A robot's forearm rolls in two taper roller bearings, and this housing holds them in the front of the elbow casing. Taking the casing's front face as datum, the casing offers a 118 mm bore through a 16 mm wall and eight M6 threads on a 135 circle. The bearings, 60 x 85 x 17, lie 1 to 18 and 47 to 64 mm behind the face, a 90 x 105 x 6 seal lies 9 to 15 in front, and a reducer with an 86 spigot 4 long and eight M4 screws on 100 fits 86 behind. The forearm and its load bend the joint with about 240 N m, the unit warms from 20 to 85 °C, grease pumped in at the reducer must find a way out in front, and 1,200 a year are needed.

Bearings, seal and reducer share one axis, so a turned part is the plain answer. It is cut from 6061-T6 tube, which is light and wastes less than solid bar.

With 46 mm between the bearings' middles, bending puts 240 / 0.046 = 5.2 kN on each. Shoulders between the two seats hold the outer rings apart.

Aluminium grows more than steel. From 20 to 85 °C an 85 mm seat opens by 85 x 65 x 11.5e-6 = 0.064 mm against the ring. The seats are therefore 0.07 under size and the rings are shrunk in, so they stay tight.

The body is 114 mm across and passes the casing's bore freely; only the last 15 mm behind the flange is turned to 117.85 as a spigot. The flange is 146 across and 10 thick. An M6 port in its edge leads into the space between front bearing and seal, where the old grease comes out.

CAD program (CadQuery, mm):

```python
"""Roll housing. z runs forward along the roll axis from the elbow axis; the casing's front face, the brief's datum, lies at z = 186."""

from math import radians, tan
import cadquery as cq

PITCH = {3: 0.5, 4: 0.7, 5: 0.8, 6: 1, 8: 1.25, 10: 1.5, 12: 1.75, 16: 2}
CLEARANCE = {3: 3.4, 4: 4.5, 5: 5.5, 6: 6.6, 8: 9, 10: 11, 12: 13.5, 16: 18}
PILOT = 0.15
SHRINK = 0.07


def radii(profile):
    return [(d / 2, *rest) for d, *rest in profile]


def eased(points):
    """Corners (x, y, edge) as plain points, with each edge cut as a chamfer."""
    out = []
    for k, (x, y, *edge) in enumerate(points):
        if not edge:
            out.append((x, y))
            continue
        here = cq.Vector(x, y)
        for neighbour in (points[k - 1], points[(k + 1) % len(points)]):
            p = here + (cq.Vector(*neighbour[:2]) - here).normalized() * edge[0]
            out.append((p.x, p.y))
    return out


def turn(profile):
    """Revolves corners (diameter, z, edge) about z."""
    return cq.Workplane("XZ").polyline(eased(radii(profile))).close().revolve(360, (0, 0), (0, 1))


def tapped(size, depth, over=1):
    """A tapped hole with its core drilled two pitches deeper, down from z = 0"""
    core, floor = size - PITCH[size], depth + 2 * PITCH[size]
    return turn([(0, over), (size, over), (size, -depth), (core, -depth), (core, -floor), (0, -floor - core / 2 / tan(radians(70)))])


def blind(d, depth, over=1):
    """One drilled hole that ends in the drill's point."""
    return turn([(0, over), (d, over), (d, -depth), (0, -depth - d / 2 / tan(radians(70)))])


def place(tool, spots):
    """Puts a tool at each spot of a workplane."""
    return spots.eachpoint(lambda spot: tool.val().moved(spot), True)


CASING_FRONT = 186
ROLL_SPIGOT = 118
ROLL_FLANGE = 146
ROLL_BACK = 100
ROLL_BEARINGS = (122, 168)
ROLL_SEAL_Z = 195
ROLL_HOUSING = [(86, ROLL_BACK, 0.5), (114, ROLL_BACK, 1), (114, 168), (ROLL_SPIGOT - PILOT, 171), (ROLL_SPIGOT - PILOT, CASING_FRONT), (ROLL_FLANGE, CASING_FRONT, 0.5), (ROLL_FLANGE, CASING_FRONT + 10, 1),
                (118, CASING_FRONT + 10), (118, 202, 1), (105, 202, 0.5), (105, ROLL_SEAL_Z), (96, ROLL_SEAL_Z), (96, 186), (85 - SHRINK, 186, 0.5), (85 - SHRINK, ROLL_BEARINGS[1]), (79, ROLL_BEARINGS[1]),
                (79, ROLL_BEARINGS[0] + 17), (85 - SHRINK, ROLL_BEARINGS[0] + 17), (85 - SHRINK, 121), (86, 120)]

# housing screws
ROLL_HOUSING_HOLES = (
    cq.Workplane("XY", origin=(0, 0, CASING_FRONT))
    .polarArray(135 / 2, 22.5, 360, 8)
    .circle(CLEARANCE[6] / 2)
    .extrude(10 + 1)
)

# reducer screws
ROLL_GEAR_HOLES = place(
    tapped(4, 12),
    cq.Workplane("YX", origin=(0, 0, ROLL_BACK)).polarArray(100 / 2, 22.5, 360, 8),
)

# M6 for a grease nipple, closed by a flush plug, and the way on from it
ROLL_OUTLET = cq.Workplane("XZ", origin=(0, -ROLL_FLANGE / 2, CASING_FRONT + 5)).pushPoints([(0, 0)])
outlet = place(tapped(6, 8.5), ROLL_OUTLET)
outlet_way = place(blind(6 - PITCH[6], 26), ROLL_OUTLET)

# A drilled dot, which stands in line with its fellow across the joint at the encoder's zero
zero = place(
    blind(3, 1),
    cq.Workplane("YZ", origin=(ROLL_FLANGE / 2, 0, CASING_FRONT + 5)).pushPoints([(0, 0)]),
)

result = (
    turn(ROLL_HOUSING)
    .cut(ROLL_HOUSING_HOLES)
    .cut(ROLL_GEAR_HOLES)
    .cut(outlet)
    .cut(outlet_way)
    .cut(zero)
)
```
